Lower half of a split clamp that joins three carbon tubes to a column of a small four-rotor aircraft. Datum: the column's axis, in the plane of the tubes' axes; x points outward along the arm.

- Three tubes of 6 mm leave at 0°, 135° and -135°. Their ends stop 7 mm from the axis.
- A column of 10 mm outside diameter comes from below and ends 4.5 mm under the tubes' plane. It must be located sideways.
- An M4 rod passes through on the axis.
- The upper half has clearance holes for M2.5 screws at (14, ±5.8) and (-10, 0). The screws reach 5.5 mm below the plane.
- A rotor lifts the arm with 8 N, 195 mm from the axis.
- In a crash the tubes should pull out, not split.
- 24 a year, light, for dry use.

A clamp that holds by squeeze alone lets the tubes pull out, so each tube lies in a plain half-round groove. This half starts 0.3 mm below the tubes' plane, so the screws pull on the tubes before the halves can meet. The grooves' round ends are the tubes' stops.

The arm is held from 7 to 18 mm, an 11 mm grip. The rotor's moment about its middle is 8 x 182.7 = 1,460 N mm, which gives a peak pressure of about 12 MPa on the groove. PA6 takes that and is light.

The body reaches 5.5 mm below the plane. That leaves 5.2 mm of M2.5 thread, two diameters, and the screws end flush. A recess 10.3 mm wide and 1 mm deep locates the column, and a 4.3 mm hole clears the rod. The outline runs 4 mm outside the screws' centres and the rear tubes' axes, which leaves about 1 mm of wall beside those tubes near the rim. It is milled from both faces.

CAD program (OpenSCAD, mm):

```openscad
// Column strap bottom.

$fn = 96;

BRANCH = 135;  // angle between the arm and each of the other two tubes
M4_CLEAR = 4.3;
TUBE_D = 6;
COLUMN_SEAT = 7;
SPLIT = 0.3;  // from the tubes' plane to each half
FITTING_SCREW = 2.5;  // through the top half, tapped in the bottom one
STRAP_BOTTOM = 5.5;
STRAP_ROUND = 1;
COLUMN_STRAP_PLAN = [[14, 5.8], [2, 3], [-8.5, 8.5], [-10, 0], [-8.5, -8.5], [2, -3], [14, -5.8]];
COLUMN_STRAP_RIM = 4;
COLUMN_STRAP_WAIST = 8;
COLUMN_STRAP_SCREWS = [[14, 5.8], [14, -5.8], [-10, 0]];
COLUMN_RECESS_D = 10.3;
COLUMN_RECESS = 1;  // locates the column
GROOVE_RUN = 32;  // grooves run out past the rim
eps = 0.01;

// The room for a tube that leaves a fitting at that angle. Its round end is the tube's stop.
module groove(d, angle, start) {
    rotate([0, 0, angle])
        rotate([0, 90, 0])
            rotate_extrude()
                intersection() {
                    hull()
                        for (y = [start, GROOVE_RUN])
                            translate([0, y]) circle(d = d);
                    translate([0, start - d]) square([d, GROOVE_RUN - start + 2 * d]);
                }
}

// A round post with its top edge rounded.
module post(r, top, edge) {
    rotate_extrude()
        polygon(concat(
            [[0, SPLIT], [r, SPLIT]],
            [for (a = [0 : 360 / $fn : 90])
                [r - edge + edge * cos(a), top - edge + edge * sin(a)]],
            [[0, top]]
        ));
}

// The hollow of a waist, flared at the top to round the edge around it.
module waist_cutter(r, top, edge) {
    rotate_extrude()
        polygon(concat(
            [[0, SPLIT - eps], [r, SPLIT - eps]],
            [for (a = [0 : 360 / $fn : 90])
                [r + edge - edge * cos(a), top - edge + edge * sin(a)]],
            [[r + edge, top + eps], [0, top + eps]]
        ));
}

// Fills the inner corner at p, between the sides to a and b, to a radius.
module waist_fill(a, p, b, rim, waist, top, edge) {
    u = (a - p) / norm(a - p);
    v = (b - p) / norm(b - p);
    to_centre = (u + v) * (rim + waist) / abs(cross(u, v));
    centre = p + to_centre;
    run = to_centre * u;  // from the corner to where the radius begins
    difference() {
        translate([0, 0, SPLIT])
            linear_extrude(top - SPLIT)
                polygon([p, p + u * run, centre, p + v * run]);
        translate(centre) waist_cutter(waist, top, edge);
    }
}

module strap_body(points, rim, waist, top, edge) {
    // the arm's end and the column's end, which meet at the waist
    for (part = [[0, 1, 5, 6], [1, 2, 3, 4, 5]])
        hull()
            for (i = part)
                translate(points[i]) post(rim, top, edge);
    for (i = [1, 5])
        waist_fill(points[i - 1], points[i], points[i + 1], rim, waist, top, edge);
}

height = STRAP_BOTTOM;
hole = FITTING_SCREW;

difference() {
    strap_body(COLUMN_STRAP_PLAN, COLUMN_STRAP_RIM, COLUMN_STRAP_WAIST, height, STRAP_ROUND);
    for (angle = [0, BRANCH, -BRANCH])
        groove(TUBE_D, angle, COLUMN_SEAT);
    for (p = COLUMN_STRAP_SCREWS)
        translate(p) cylinder(d = hole, h = height + eps);
    cylinder(d = M4_CLEAR, h = height + eps);
    translate([0, 0, height - COLUMN_RECESS])
        cylinder(d = COLUMN_RECESS_D, h = COLUMN_RECESS + eps);
}
```
